A drone's removable battery needs a housing rated V-0, 60,000 a year. From the centre of its rear rim (z forward, y up) it holds two cells that make a block 29.5 wide, 20 high and 58 long, starting at z = 6.3, and a socket of 12 x 5 mm at y = -3, flush with the front end at z = 69. A welded cap closes the rear. The aircraft's door is 34.6 wide, its top at y = 12.3 and its floor at y = -12; the bay behind can follow the housing's taper. A 17 mm slot in that floor, from z = 25.5 to the tail, is free down to y = -16.2, and deeper between z = 5.5 and 2.3. There a catch begins, 2.6 long, with its top at y = -16.2. Behind it, from z = -0.3, a recess 20 wide for the finger is open from below and from the rear. The battery has to lock behind this catch, and come free by one finger from below.

The housing is a closed sleeve, 34 x 24 x 69 mm, moulded in V-0 PC-ABS on one long core. Walls are 1.0 mm. The core needs draft, but each degree costs room for the cells, so it is only 0.55 degrees: at the front end 30.7 x 20.7 mm remain inside, for a block of 29.5 x 20. The same taper guides the battery into its bay.

The latch is a lever under the sleeve, 16 wide and 1.8 thick, rooted at z = 20. Its barb stands 0.3 mm ahead of the catch and overlaps it by about 1 mm. To free it, the ribbed end has to rise by about 1.6 mm, which strains the root by 1.5 x 1.8 x 1.6 / 22.4² = 0.9 %. The gap above the lever opens toward the tail and leaves room for this. Ribs and a lip at the end give the finger a hold to pull the battery out. A slide forms the lever's underside.

The model, in CadQuery:

```python
"""Battery case. A closed sleeve. The barb under its latch drops behind the catch in the bay's floor."""

import math
import cadquery as cq

THIN = 1.0
CORE_DRAFT = 0.6
SLEEVE_DRAFT = 0.55
PACK_WIDE, PACK_HIGH, PACK_R, PACK_LONG = 34, 24, 2.5, 69
LATCH_WIDE = 16
LATCH_THICK = 1.8
LATCH_ROOT = 20
LATCH_TIP = -6.3
LATCH_FOOT = 5
LATCH_DROP, GRIP_RIBS, GRIP_LIP = (1.3, 2.45), (-1.6, -3.2), 1.3  # its back lies this far under the sleeve, at root and tip
BARB_AT, BARB_HIGH, BARB_RAMP = 2.6, 1.4, 2.8
PLUG_SIZE, PLUG_Y = (12, 5), -3  # two-pole blade connector, off centre so that an upturned pack makes no contact


def slope(degrees):
    return math.tan(math.radians(degrees))


def oblong(wide, long, r):
    return cq.Sketch().rect(wide, long).vertices().fillet(r)


def latch_back(z):
    """y of the latch's upper face."""
    return -PACK_HIGH / 2 - LATCH_DROP[0] - (LATCH_DROP[1] - LATCH_DROP[0]) * (LATCH_ROOT - z) / (LATCH_ROOT - LATCH_TIP)


def latch_wide(side_view):
    """A side view (y, z), drawn out to the latch's drafted sides."""
    near, far = 2 * THIN * slope(1), -2 * (PACK_HIGH / 2 + 10) * slope(1)
    sides = (
        cq.Workplane("XZ")
        .workplane(offset=PACK_HIGH / 2 - THIN)
        .rect(LATCH_WIDE + near, 90 + near)
        .workplane(offset=PACK_HIGH / 2 + 10 + THIN)
        .rect(LATCH_WIDE + far, 90 + far)
        .loft(ruled=True)
    )
    return cq.Workplane("YZ").polyline(side_view).close().extrude(LATCH_WIDE, both=True).intersect(sides)


def latch_gap():
    """The room between sleeve and latch, which opens toward the tail."""
    bottom, far = -PACK_HIGH / 2, LATCH_TIP - 20
    return latch_wide([(bottom - 0.2, LATCH_ROOT), (latch_back(LATCH_ROOT), LATCH_ROOT), (latch_back(far), far), (bottom, far), (bottom, 0)])


def under(z, proud=0):
    return latch_back(z) - LATCH_THICK - proud, z


wall, foot = THIN / 2 - PACK_HIGH / 2, LATCH_ROOT + LATCH_FOOT
lip = [under(LATCH_TIP, GRIP_LIP - 0.3), under(LATCH_TIP + 0.3, GRIP_LIP), under(LATCH_TIP + 1, GRIP_LIP), under(LATCH_TIP + 1.3)]
ribs = [point for z in sorted(GRIP_RIBS) for point in (under(z - 0.5), under(z, 0.5), under(z + 0.5))]
barb = [under(BARB_AT), under(BARB_AT, BARB_HIGH), under(BARB_AT + 0.4, BARB_HIGH), under(BARB_AT + BARB_RAMP)]
latch = [(wall, foot), (wall, 0), (latch_back(0), 0), (latch_back(LATCH_TIP), LATCH_TIP), *lip, *ribs, *barb, under(LATCH_ROOT + 1.5)]

cavity = (
    cq.Workplane("XY")
    .placeSketch(oblong(PACK_WIDE - 2 * THIN, PACK_HIGH - 2 * THIN, PACK_R - THIN))
    .extrude(PACK_LONG - THIN, taper=SLEEVE_DRAFT)
)
# window of the connector
window = (
    cq.Workplane("XY", origin=(0, PLUG_Y, PACK_LONG - THIN - 0.1))
    .placeSketch(oblong(*PLUG_SIZE, 0.5))
    .extrude(THIN + 1.1, taper=-CORE_DRAFT)
)
case = (
    cq.Workplane("XY")
    .placeSketch(oblong(PACK_WIDE, PACK_HIGH, PACK_R))
    .extrude(PACK_LONG, taper=SLEEVE_DRAFT)
    .faces(">Z")
    .edges()
    .fillet(0.8)
    .union(latch_wide(latch))
    .cut(cavity)
    .cut(latch_gap())
    .cut(window)
)

result = case
```
